An M6 countersunk screw in the end of a shaft has to hold a handwheel on, and this part passes its clamp force to the wheel's hub. The hub has a 14 mm bore and ends in a flat, 60 mm across, that lies 5 mm below the wheel's front face; the shaft's end is 0.5 mm below that flat, and the screw's 90° head is 13.4 mm across. A pin takes the turning load, which leaves only the clamp force and a hand's outward pull; since the hand passes here at every turn, nothing may stand proud of the wheel's front face, and 400 are needed a year for use in a room at 30 °C.

The recess is 5 mm deep, so a 5 mm thick washer comes flush with the wheel's front face. That thickness also takes the whole screw head: the countersink is (13.4 - 6.5) / 2 = 3.5 mm deep and leaves 1.5 mm of plain 6.5 mm hole under it.

At 24 mm across, less a 0.5 mm chamfer, the washer bears on a ring 4.5 mm wide round the 14 mm bore. It does not touch the shaft, whose end lies 0.5 mm lower, so the screw's force goes into the hub.

It is turned from 303 stainless bar, which needs no coating that a hand could wear off. Both rims are chamfered, so the hand meets no sharp edge.

The model, in FreeCAD:

```python
"""Wheel washer."""

import FreeCAD as App
import Part
from FreeCAD import Vector

m = 6
depth = 5
edge = 0.5

# Disc with both ends chamfered
washer = Part.makeCylinder(24 / 2, depth)
washer = washer.makeChamfer(edge, [e for e in washer.Edges if isinstance(e.Curve, Part.Circle)])

# Clearance hole with a 90 degree countersink for an ISO 10642 head
hole_radius = m / 2 + 0.25
sink_radius = 1.12 * m
sink_depth = sink_radius - hole_radius
hole = Part.makeCylinder(hole_radius, depth)
sink = Part.makeCone(hole_radius, sink_radius, sink_depth, Vector(0, 0, depth - sink_depth))
washer = washer.cut(hole).cut(sink)

result = washer
Part.show(result)
```
